- Keeps an aluminium piston from touching the anodised bore that it slides in.
- The bore is 40 mm. The piston is 39.4 mm across, with a groove 36.8 mm at the bottom and 4.25 mm wide. The piston is one piece, so the ring has to go on over its lands.
- Side force 122 N, at speeds of about 0.5 m/s, greased for life.
- Works from −10 to 60 °C.
- It does not seal; air may pass it.
- One per cylinder, 20,000 a year.

Acetal slides well on an anodised bore with little grease, and is springy enough to open over the piston. The ring is therefore split and moulded in one shot, with the gate on an end face so that no scar touches the bore.

It fills the groove's depth, 36.8 mm inside and 39.8 outside. That leaves 0.1 mm to the bore all round, where the piston has 0.3, so the ring always touches first. Its width of 4 mm leaves 0.25 mm of play in the groove. The pressure is 122/(39.8 × 4) = 0.8 MPa.

The gap is 1.5 mm. Between 20 and 60 °C the ring grows by about 120 mm × 40 K × 0.00011 = 0.5 mm in length, so the ends never meet and push it against the bore.

CAD program (CadQuery, mm):

```python
"""Wear ring."""

import cadquery as cq

BORE = 40
WEAR_D, WEAR_ID, WEAR_W, WEAR_GAP = BORE - 0.2, 36.8, 4, 1.5

ring = cq.Workplane("XY").circle(WEAR_D / 2).circle(WEAR_ID / 2).extrude(WEAR_W)
gap = cq.Workplane("XY", origin=(0, -WEAR_D / 2, 0)).box(WEAR_GAP, WEAR_W, 2 * WEAR_W)

result = ring.cut(gap)
```
